- Joins a belt conveyor's drive end to its beam and carries one side of the pulley and rollers.
- Datum: drive shaft axis, belt mid-plane; x towards the beam, y inward, z up.
- Beam: end face x 57.5, z -25 to 43; M6 threads at y 0, z -7 and 9.
- Belt 25 wide on a 50 mm pulley; its bearing, 32 x 9, sits at y 14.5 to 23.5.
- Two 19 mm rollers on 4 mm pins at (x 46.5, z 33.5) and (37.5, 11.5), 27 between walls.
- Outer cover: meets it at y -13.5; M5 threads at (-45, ±31) and (45, -31).
- Gear case, 80 wide: seats at y 31; M5 screws at (±32, ±19).
- Pallets pass at z 45; a panel stands at x -74.
- Pallet stop on the cover: 420 N towards -x at z 64.
- 200 yearly.

Bearing seat and pin holes must stay in line with those in the cover, so I mill and bore the housing from solid 6061. It measures 115 x 44.5 x 82 mm and stays 2 mm below the pallets.

A pocket 27 mm wide, open to the cover, takes belt and rollers. The wall behind it is 17.5 mm thick. The 32 mm bearing seat is 10.2 mm deep and leaves 0.2 mm end play before a 28 mm shoulder.

The stop tries to tip the housing off the beam: 420 N x 89 mm above the beam's lower edge is 37 N m. The upper M6 screw then carries about 860 N. The screws pass through a 6 mm end wall, and 11 mm holes in the opposite end let a key through.

The cover's screws are sunk 12 mm from the inner face, just beside the gear case.

The part in FreeCAD (millimetres):

```python
"""Front drive housing."""

import math
import FreeCAD as App
import Part
from FreeCAD import Vector

RIGHT = Vector(1, 0, 0)
LEFT = Vector(-1, 0, 0)
FRONT = Vector(0, -1, 0)
REAR = Vector(0, 1, 0)
SIDES = (-1, 1)
PITCH = {3: 0.5, 4: 0.7, 5: 0.8, 6: 1, 8: 1.25, 10: 1.5, 12: 1.75}
CLEAR = {3: 3.4, 4: 4.5, 5: 5.5, 6: 6.6, 10: 11}
COUNTERBORE = {4: 8, 5: 10, 6: 11}
DRILL_POINT = 140
LEAD_IN = 0.5
LIGHT_PRESS = 0.02
BEARING_D = 32
BEARING_W = 9
BEARING_SHOULDER = 28
BEAM_X, BEAM_Z, BEAM_W, BEAM_H = 57.5, -25, 40, 68
BEAM_PORTS = (18, 34)
CHANNEL_W = 27
DRIVE_BEARING_Y = 14.5
END_PLAY = 0.2
DRIVE_HUB_END = DRIVE_BEARING_Y + BEARING_W
ROLLER_D = 19
AXLE_D = 4
AXLE_DEPTH = 7
PIN_HOLE_D = AXLE_D - LIGHT_PRESS
ROLLER_Z = BEAM_Z + BEAM_H - ROLLER_D / 2
ROLLERS = {"nose": (46.5, ROLLER_Z), "snub": (37.5, 11.5)}
HOUSING_Y, HOUSING_Z, HOUSING_BEVEL, HOUSING_WALL = 31, (-39, BEAM_Z + BEAM_H), 15, 6
HOUSING_POCKET = [(-29, -29, 20), (20, -29, 10), (33, -20), (BEAM_X - HOUSING_WALL, -20, 6.5), (BEAM_X - HOUSING_WALL, 19),
                  (72, 19), (72, 58), (25, 58), (25, 39.5), (-29, 20, 20)]
HOUSING_SCREWS = [(-45, -31), (45, -31), (-45, 31)]  # beside the gear case
FRONT_HOUSING_SINK = 12
ACCESS_D = 11
SEAM_X, SEAM_W, SEAM_DEPTH = (-50, 28), 3, 2
CASE_SCREWS = [(i * 32, k * 19) for i in SIDES for k in SIDES]


def drill(point, way, d, depth, blind=False):
    """Cutters for a hole in a face that looks along `way`."""
    into = way * -1
    tools = [Part.makeCylinder(d / 2, depth, point, into)]
    if blind:
        tip = d / 2 / math.tan(math.radians(DRILL_POINT / 2))
        tools.append(Part.makeCone(d / 2, 0, tip, point + into * depth, into))
    return tools


def tap(point, way, size, depth):
    """A blind thread, drilled three pitches deeper."""
    return (drill(point, way, size - PITCH[size], depth + 3 * PITCH[size], blind=True)
            + drill(point, way, size, depth))


def counterbore(point, way, size, depth, sink):
    return drill(point, way, CLEAR[size], depth) + drill(point, way, COUNTERBORE[size], sink)


def ream(point, way, d, depth):
    """A blind pin hole."""
    return drill(point, way, round(d) - 0.2, depth + 1, blind=True) + drill(point, way, d, depth)


def seat(point, way, d, depth):
    """A bore with a lead-in."""
    lead_in = Part.makeCone(d / 2 + LEAD_IN, d / 2, LEAD_IN, point, way * -1)
    return drill(point, way, d, depth) + [lead_in]


def outline(points):
    """A polygon; a corner's third number is its radius."""
    corners = [Vector(p[0], p[1], 0) for p in points]
    arcs, ends = [], []
    for i, p in enumerate(points):
        corner = corners[i]
        if len(p) < 3:
            arcs.append(None)
            ends.append((corner, corner))
            continue
        radius = p[2]
        u = (corners[i - 1] - corner).normalize()
        v = (corners[(i + 1) % len(corners)] - corner).normalize()
        half = u.getAngle(v) / 2
        length = radius / math.tan(half)
        start, end = corner + u * length, corner + v * length
        middle = corner + (u + v).normalize() * (radius / math.sin(half) - radius)
        arcs.append(Part.Arc(start, middle, end).toShape())
        ends.append((start, end))
    edges = []
    for i, arc in enumerate(arcs):
        if arc:
            edges.append(arc)
        edges.append(Part.LineSegment(ends[i][1], ends[(i + 1) % len(ends)][0]).toShape())
    return Part.Face(Part.Wire(edges))


def symmetric(half):
    return half + [(-p[0], *p[1:]) for p in reversed(half)]


def housing_plan():
    half = [(BEAM_X, -CHANNEL_W / 2), (BEAM_X, BEAM_W / 2), (BEAM_X - HOUSING_BEVEL, HOUSING_Y)]
    return outline(symmetric(half))


def housing_bores(pin_hole):
    """Bearing seat and roller pin holes in the wall behind the belt."""
    y = CHANNEL_W / 2
    centre = Vector(0, y, 0)
    tools = drill(centre, FRONT, BEARING_SHOULDER, HOUSING_Y)
    tools += seat(centre, FRONT, BEARING_D, DRIVE_HUB_END + END_PLAY - CHANNEL_W / 2)
    for x, z in ROLLERS.values():
        tools += ream(Vector(x, y, z), FRONT, pin_hole, AXLE_DEPTH)
    return tools


housing = housing_plan().extrude(Vector(0, 0, HOUSING_Z[1] - HOUSING_Z[0]))
housing.translate(Vector(0, 0, HOUSING_Z[0]))

pocket = outline(HOUSING_POCKET).extrude(Vector(0, 0, CHANNEL_W))
pocket.translate(Vector(0, 0, -CHANNEL_W / 2))
pocket.rotate(Vector(0, 0, 0), Vector(1, 0, 0), 90)

seam_z = HOUSING_Z[1] - SEAM_DEPTH
seam_l = SEAM_X[1] - SEAM_X[0]
seam = Part.makeBox(seam_l, CHANNEL_W, SEAM_DEPTH, Vector(SEAM_X[0], -CHANNEL_W / 2, seam_z))
seam = seam.cut(Part.makeBox(seam_l - SEAM_W, CHANNEL_W - 2 * SEAM_W, SEAM_DEPTH,
                             Vector(SEAM_X[0] + SEAM_W, -CHANNEL_W / 2 + SEAM_W, seam_z)))

cutters = [pocket, seam]
cutters += housing_bores(PIN_HOLE_D)
for z in BEAM_PORTS:
    cutters += drill(Vector(-BEAM_X, 0, BEAM_Z + z), LEFT, ACCESS_D, BEAM_X)
    cutters += drill(Vector(BEAM_X, 0, BEAM_Z + z), RIGHT, CLEAR[6], HOUSING_WALL)
for x, z in HOUSING_SCREWS:
    cutters += counterbore(Vector(x, HOUSING_Y, z), REAR, 5, 2 * HOUSING_Y, FRONT_HOUSING_SINK)
for x, z in CASE_SCREWS:
    cutters += tap(Vector(x, HOUSING_Y, z), REAR, 5, 11)

for cutter in cutters:
    housing = housing.cut(cutter)

result = housing.removeSplitter()
Part.show(result)
```
